Four of these blades divide the chamber of an oil-free vacuum pump into cells, so 12,000 are needed a year. Measured from the rotor's axis, each slides in a slot 4.1 mm wide, centred 20 mm to one side and leaning forward, which runs from 0.5 mm out to the rotor's 101.88 mm surface; the rotor turns at 870 to 1,750 rpm in a 120 mm iron bore, 9 mm off the bore's axis, between covers 188 mm apart. Only centrifugal force pushes the blade out, up to 1 bar acts across it (0.9 bar of vacuum and 0.1 bar of back pressure at the outlet), the chamber reaches about 155 °C (estimate), and it must run without lubricant for 3,000 hours.

A blade that rubs at 11 m/s with no oil has to lubricate itself, so it is graphite, milled from plate to one constant section.

- **Height, 46 mm:** fully in, it leaves 1 mm at the slot's bottom. The offset bore gives it a stroke of 19 mm, and 25 mm stays in the slot at full reach. After 13 mm of wear 12 mm is still held; whether that lasts 3,000 hours is to be tested.
- **Thickness, 4 mm:** 20.5 mm stands out at most, so the stress at the slot's mouth is 0.1 x 20.5² / 2 / (4² / 6) = 7.9 MPa. The slot leaves 0.1 mm to slide.
- **Length, 187.9 mm:** 0.1 mm of play between the covers keeps the leak small.
- **Tip:** the slot's lean tilts the blade by up to 27° from the bore's radius. A 30° bevel clears the bore at every angle, so contact stays at the 0.5 mm land on the leading side.

CAD program (OpenSCAD, mm):

```openscad
// Vane. The high edge leads.
// The origin is the inner edge's corner on the leading face, not the rotor's axis;
// X points out along the slot, Y to the trailing face and Z along the rotor.

$fn = 96;

vane_play = 0.1;
cyl_from = -11;
cyl_to = 177;
vane_l = cyl_to - cyl_from - vane_play;
vane_h = 46;
vane_t = 4;
vane_bevel = 30;
vane_land = 0.5;

heel = vane_h - (vane_t - vane_land) * tan(vane_bevel);

module vane() {
    linear_extrude(height = vane_l)
        polygon([
            [0, 0],
            [vane_h, 0],
            [vane_h, vane_land],
            [heel, vane_t],
            [0, vane_t]
        ]);
}

vane();
```
